- Carries the steering handle of a vacuum glass lifter on its hub disc.
- Disc: 150 mm radius; its front face is the datum. The central boss is 75 mm in diameter and 70 mm high.
- Handle stem: 41.3 mm square steel tube with a closed end. The middle of that end lies 109 mm below the boss's axis and 25 mm in front of the disc. From there the stem runs down and outward, 30° off the disc's plane.
- The hand bar crosses the stem 149 mm from the closed end.
- Load: 300 N at the bar, outward or sideways.
- Outside a radius of 158 mm a cover turns, 1.4 mm proud of the disc's face.
- Quantity: 200 a year.

The handle needs a slanted seat out in front of the disc. A plate on edge in the middle plane gives it with one laser cut, in S355, welded all the way along disc and boss.

Sideways pushes settle the thickness. 300 N × 149 mm bends the plate about its thin side where the stem sits: 44,700 / (41.3 × 7.94² / 6) = 103 MPa. At 7.94 mm that is comfortable. Outward pulls at the bar's middle bend it edgewise, at less than a fifth of that.

The seat is as long as the tube is wide, so the stem's closed end can be welded along its full width. Behind the stem a toe runs on for 33 mm along the tube's back wall and gives the joint a second weld at right angles.

The foot is 110 mm long and ends 148 mm from the axis, on the disc and inside the turning cover. The inner end reaches 50 mm up the boss.

The model, in CadQuery:

```python
"""Handle gusset, drawn lying flat: x runs out from the disc's front face, y up from the boss's axis."""

import math
import cadquery as cq

DISC = 7.94
EXT = 41.275
BOSS_D = 75
HANDLE_LEAN, HANDLE_UP, HANDLE_RISE = 30, -109, 25


def polar(r, angle):
    return r * math.cos(math.radians(angle)), r * math.sin(math.radians(angle))


top = cq.Vector(HANDLE_RISE, HANDLE_UP)
along = cq.Vector(polar(1, HANDLE_LEAN - 90))
across = cq.Vector(polar(EXT / 2, HANDLE_LEAN))
rear, front = top - across, top + across
toe = rear + along * 33

result = (
    cq.Workplane("XY")
    .polyline([
        (0, -BOSS_D / 2),
        (0, toe.y),
        (toe.x, toe.y),
        (rear.x, rear.y),
        (front.x, front.y),
        (50, -BOSS_D / 2),
    ])
    .close()
    .extrude(DISC)
)
```
